We need a target that trips an inductive limit switch at each end of a machine axis. It must trip the switch 10 mm before the buffer is touched and hold it through the buffer's 40 mm stroke. One design serves two places. On the rails it stands out from a bar's 25 mm high edge; the switch's 30 mm round face passes 8.5 mm above the edge's middle line, its axis 21 mm out from the edge. At one end the drive pinion's end screw passes over too, 8.2 mm above that line. On the beam it stands on a flat top, and a block switch passes with its underside 36 mm above that seat; the carriage's side plate, which carries the switch, passes 35 mm above it. Nothing may touch. The air carries damp and grit. We use 72 a year.

The switch needs steel under it for 10 + 40 = 50 mm of travel. I make the cam 80 mm long, so at full buffer stroke the switch's centre still has 30 mm of cam ahead of it, more than the 15 mm radius of the round face.

A 12 mm thickness puts the side 6 mm above the bar's middle line and leaves 2.5 mm to the round switch and 2.2 mm to the pinion's screw. Standing 30 mm high, the cam reaches past that switch's axis by 9 mm. On the beam the same height leaves 6 mm to the block switch and 5 mm to the carriage's plate, less the screw heads. Button heads are 3.3 mm high and leave 1.7 mm under the plate; a cap screw's 6 mm head would strike it.

That makes it a length of 80 x 12 x 30 mm S235 flat bar, sawn, drilled and zinc plated. Two M6 button head screws, 56 mm apart, pass through the 30 mm height, so the 80 x 30 mm side that faces the rail switch stays plain.

The part in OpenSCAD (millimetres):

```openscad
// Trip cam.

$fn = 96;

CAM_SIZE = [80, 12, 30];
CAM_SCREWS = [[-28, 0], [28, 0]];
CLEAR = 6.6; // M6
eps = 0.01;

long = CAM_SIZE[0];
wide = CAM_SIZE[1];
high = CAM_SIZE[2];

module holes(height, d, at) {
    for (p = at)
        translate([p[0], p[1], -eps])
            cylinder(h = height + 2 * eps, d = d);
}

difference() {
    translate([-long / 2, -wide / 2, 0])
        cube([long, wide, high]);
    holes(high, CLEAR, CAM_SCREWS);
}
```
